- Holds projector, lens and mirror in line inside a nodding head; 20 a year.
- Datum: middle of the nod axis; y to the rear, z up.
- Head shell: four M3 inserts facing forward at x = ±41, y = 84, z = 68 and 108.
- Projector: 50 x 50 mm about y = 69, z 40 to 88, 110 g, shining up. Tripod socket on its +x side at z = 64, vents on -x, plugs in front.
- Fisheye, 18 g: barrel 20 mm across, z 89 to 95; its 30 mm head above.
- Mirror, 70 x 100 mm: crosses the beam at z = 140, tilted 47° from level, facing down and forward. Three sprung M3 adjusters, 42 mm up the slope and at ±16 mm, 8 mm down it, seat 17 mm behind its face.
- Six leads in a 15.4 mm row rise from x = -20 to -4.6, just in front of y = 41, and need an anchor at z = 33.5.
- A fan fills x ±20, z 92 to 132 behind y = 105.
- The neck below does not nod with the head: a ball of 45.5 mm radius about the datum, and on it the rear stop's lug, x 6 to 22, which reaches 58.2 mm from the nod axis.
- The head moves at 120°/s; the picture must not shake.

Three optical parts at odd angles must keep their places while the head moves. One sintered nylon piece joins them without stacked joints, and at 20 a year it needs no tool.

A 4 mm back plate with four ears screws to the shell. A wall on the +x side takes the projector's tripod screw, and a lip sets the projector upright. The -x side stays open for its vents, with only a leg behind them.

The fisheye sits in a slit clamp, 6 mm thick and bored 20.04 mm, closed by one tapping screw.

Two 4 mm arms rise past the fan to the mirror's bracket. The upper adjuster stands far out on it and would shake most, so the arms run on as ribs 9 mm deep to that screw. The bracket's middle is cut out.

In front, a 3 mm bed with two slots takes a cable tie, so that the plugs feel no pull. A small open eye guides one thin lead.

CAD program (CadQuery, mm):

```python
"""Optics carrier."""

import math
import cadquery as cq

CLEAR = {2.2: 2.5, 2.5: 2.9, 3: 3.4, 3.5: 4.0, 4: 4.5, 5: 5.5}  # clearance holes
TIE_T = 1
TIE_HOLE = 3.5
LEADS = {  # the head's cables: diameter (of a pair, over both wires), and x and y in the bundle; over the nod axis all but the last lie in a row, in this order
    "camera": (2.5, -2.8, -1.3), "fan": (2.4, -2.9, 1.3), "right microphone": (2, -0.4, 0.3), "video": (3.5, 0, -2.7), "projector": (3, 2.8, -0.9),
    "left microphone": (2, 2.2, 1.9), "nod": (2.2, -0.2, 3)}
LEAD_IN = 0.5  # gap between the projector and the floor under it
LIP_T = 1.6
FAN_Y = 120
PROJECTOR_W, PROJECTOR_H, PROJECTOR_Z, BEAM_Y = 50, 48, 40, 69  # a cube on its side
PLUG_OUT = 10
LENS_D = 30
BARREL_D = 20
BARREL_H = 6
LENS_Z = 89
MIRROR_Z = 140
MIRROR_LEAN = 47
MIRROR_DOWN = 24
HOLDER_BOSS = 9
SPRING_L = 8
BRACKET_T = 4
RIB_H = 9
ADJUSTERS = [(0, -42), (-16, 8), (16, 8)]  # the mirror's three sprung screws
CARRIER_T, CARRIER_X, CARRIER_Y, CARRIER_Z, CLAMP_Y, ARM_IN = 4, 41, 80, (68, 108), 53, 23
CLAMP_W = 20  # over both jaws of the fisheye's clamp, so that its screw's point stays inside
BED_X, BED_Z, BED_T, BED_TIE_Z, BED_END = -20, 29, 3, 33.5, 2  # the row of leads is tied to a bed on the carrier, so that no plug feels the nod
CLEAT_L, CLEAT_WALL, CLEAT_PLAY, CLEAT_MOUTH = 4, 1, 0.3, 0.7  # the thin leads run on in printed cleats, whose mouth is this part of the lead
CARRIER_CLEAT_Z = 57
SIDES = (1, -1)


def sin(degrees):
    return math.sin(math.radians(degrees))


def cos(degrees):
    return math.cos(math.radians(degrees))


TRIPOD_Z = PROJECTOR_Z + PROJECTOR_H / 2
PLUG_Y = BEAM_Y - PROJECTOR_W / 2 - PLUG_OUT / 2
ROW = [d for d, _, _ in LEADS.values()][:-1]
ROW_W = sum(ROW)
BED_Y = PLUG_Y + max(ROW) / 2
CARRIER_SCREWS = [(side * CARRIER_X, z) for z in CARRIER_Z for side in SIDES]
MIRROR = cq.Plane((0, BEAM_Y, MIRROR_Z), (1, 0, 0), (0, sin(MIRROR_LEAN), cos(MIRROR_LEAN)))  # its z points away from the beam
CARRIER_CLEAT = cq.Plane((PROJECTOR_W / 2 + CARRIER_T / 2, BED_Y, CARRIER_CLEAT_Z), (0, 1, 0), (1, 0, 0))


def cleat(place, lead):
    """An open eye that a lead is pressed into; its foot ends in the wall."""
    r = (LEADS[lead][0] + CLEAT_PLAY) / 2
    foot, mouth = r + CLEAT_WALL + LIP_T / 2, 2 * r + CLEAT_WALL
    return (
        cq.Workplane(place)
        .circle(r + CLEAT_WALL).extrude(CLEAT_L / 2, both=True)
        .moveTo(foot / 2, 0).rect(foot, 2 * (r + CLEAT_WALL)).extrude(CLEAT_L / 2, both=True)
        .moveTo(0, 0).circle(r).extrude(CLEAT_L / 2, both=True, combine="cut")
        .moveTo(-mouth / 2, 0).rect(mouth, CLEAT_MOUTH * LEADS[lead][0]).extrude(CLEAT_L / 2, both=True, combine="cut")
    )


half, back, top = PROJECTOR_W / 2, BEAM_Y + PROJECTOR_W / 2, CARRIER_Z[1] + 6
under, floor, front, far = HOLDER_BOSS + SPRING_L, PROJECTOR_Z - LEAD_IN - BED_T, BEAM_Y - 12, -half - 1 - CARRIER_T
eye = cleat(CARRIER_CLEAT, "left microphone")


def on_mirror(y, z):
    return MIRROR.toWorldCoords((0, y, z)).toTuple()[1:]


# back plate with four ears, astride the projector
carrier = (
    cq.Workplane("XZ", origin=(0, CARRIER_Y, sum(CARRIER_Z) / 2))
    .rect(2 * CARRIER_X + 10, CARRIER_Z[1] - CARRIER_Z[0] + 12)
    .extrude(-CARRIER_T)
    .edges("|Y").fillet(5)
    .cut(cq.Workplane("XZ", origin=(0, CARRIER_Y, 0)).pushPoints(CARRIER_SCREWS).circle(CLEAR[3] / 2).extrude(-CARRIER_T))
    .cut(cq.Workplane("XY", origin=(-0.5, CARRIER_Y, 0)).box(PROJECTOR_W + 1, CARRIER_T, LENS_Z, centered=(True, False, False)))
)

# the wall that the projector is screwed to
wall = (
    cq.Workplane("YZ", origin=(half, 0, 0))
    .polyline([
        (front, floor), (BEAM_Y, floor), (BEAM_Y, TRIPOD_Z - 12), (back + 2.5, TRIPOD_Z - 12), (back + 2.5, LENS_Z + 6), (CARRIER_Y, LENS_Z + 6), (front, TRIPOD_Z + 10),
        (BED_Y + 2, CARRIER_CLEAT_Z + 3), (BED_Y + 2, CARRIER_CLEAT_Z - 3), (front, TRIPOD_Z - 12)])
    .close()
    .moveTo(BEAM_Y, TRIPOD_Z).circle(3.4)  # 1/4-20 tripod screw
    .extrude(CARRIER_T)
)
carrier = carrier.union(wall).union(eye)

# a floor under the projector, cut back for the rear stop's lug
carrier = carrier.union(
    cq.Workplane("XY", origin=(0, 0, floor))
    .polyline([(half, front), (half, BEAM_Y), (far + CARRIER_T, CARRIER_Y + CARRIER_T), (far, CARRIER_Y + CARRIER_T), (far, BED_Y), (BED_END, BED_Y), (BED_END, front)])
    .close()
    .extrude(BED_T)
)

# its second leg, behind the projector's vents
carrier = carrier.union(
    cq.Workplane("XY", origin=(far, CARRIER_Y + CARRIER_T - 10, floor))
    .box(CARRIER_T, 10, CARRIER_Z[0] - floor, centered=False)
)

# the bed, with two slots for its tie
bed = (
    cq.Workplane("XY", origin=(far, BED_Y, BED_Z))
    .box(BED_END - far, BED_T, floor - BED_Z, centered=False)
    .cut(
        cq.Workplane("XZ", origin=(0, BED_Y, 0))
        .pushPoints([(BED_X - TIE_T, BED_TIE_Z), (BED_X + ROW_W + TIE_T, BED_TIE_Z)])
        .rect(2 * TIE_T, TIE_HOLE)
        .extrude(-BED_T)
    )
)
carrier = carrier.union(bed)

# the lip that sets it upright under the fisheye
carrier = carrier.union(cq.Workplane("XY", origin=(half - 3, back + 1.25, TRIPOD_Z + 6)).box(6, 2.5, 36))

# slit clamp for the fisheye, on a bridge between the arms
jaw = BEAM_Y - CLAMP_Y + 3.5
clamp = (
    cq.Workplane("XY", origin=(0, BEAM_Y, LENS_Z))
    .circle(BARREL_D / 2 + 2.5).extrude(BARREL_H)
    .polyline([
        (BARREL_D / 2 + 2.5, 0), (ARM_IN, CARRIER_Y - BEAM_Y), (ARM_IN, half - 4),
        (-ARM_IN, half - 4), (-ARM_IN, CARRIER_Y - BEAM_Y), (-BARREL_D / 2 - 2.5, 0)])
    .close().extrude(BARREL_H)
    .moveTo(0, -jaw / 2).rect(CLAMP_W, jaw).extrude(BARREL_H)
    .moveTo(0, 0).circle(BARREL_D / 2 + 0.02).extrude(BARREL_H, combine="cut")
    .moveTo(0, -BEAM_Y / 2).rect(1.5, BEAM_Y).extrude(BARREL_H, combine="cut")
)
clamp_screw = cq.Workplane("YZ", origin=(0, CLAMP_Y, LENS_Z + BARREL_H / 2))
carrier = (
    carrier.union(clamp)
    .cut(clamp_screw.circle(1.6).extrude(CLAMP_W / 2))
    .cut(cq.Workplane(clamp_screw.plane).circle(1.15).extrude(-CLAMP_W / 2))
    .cut(cq.Workplane("XY", origin=(0, BEAM_Y, LENS_Z + BARREL_H)).box(LENS_D - 6, 2 * LENS_D, top, centered=(True, True, False)))
)

# two arms up to the mirror's bracket
arms = (
    cq.Workplane("YZ", origin=(ARM_IN, 0, 0))
    .polyline([
        (CARRIER_Y + 1, LENS_Z), (back + 2.5, LENS_Z), (FAN_Y - 4, top - 4), (FAN_Y - 4, top + 12), on_mirror(MIRROR_DOWN + 4, under + 14), on_mirror(0, under + BRACKET_T),
        on_mirror(0, under + 1), on_mirror(MIRROR_DOWN + 6, under + 1), on_mirror(MIRROR_DOWN + 6, 2), (CARRIER_Y + 1, top - 1)])
    .close()
    .extrude(CARRIER_T)
    .mirror("YZ", union=True)
)
carrier = carrier.union(arms)

bracket = (
    cq.Sketch()
    .polygon([
        (-28, MIRROR_DOWN + 4), (-28, -2), (-6, ADJUSTERS[0][1] - 6), (6, ADJUSTERS[0][1] - 6),
        (28, -2), (28, MIRROR_DOWN + 4), (-28, MIRROR_DOWN + 4)])
    .vertices().fillet(3)
    .reset()
    .polygon([(-14, -4), (0, -29), (14, -4), (-14, -4)], mode="s")
    .push(ADJUSTERS).circle(CLEAR[3] / 2, mode="s")
    .reset()
)
carrier = carrier.union(cq.Workplane(MIRROR).workplane(offset=under).placeSketch(bracket).extrude(BRACKET_T))

# the arms run on as ribs to the upper screw
tip, out = ADJUSTERS[0][1], ARM_IN + CARRIER_T
ribs = (
    cq.Workplane(MIRROR).workplane(offset=under + 1)
    .polyline([(ARM_IN, MIRROR_DOWN + 7), (ARM_IN, 0), (6, tip + 3), (9.5, tip + 2), (out, -1), (out, MIRROR_DOWN + 7)])
    .close()
    .extrude(-(RIB_H + 1))
    .mirror("YZ", union=True)
)
carrier = carrier.union(ribs)

result = carrier
```
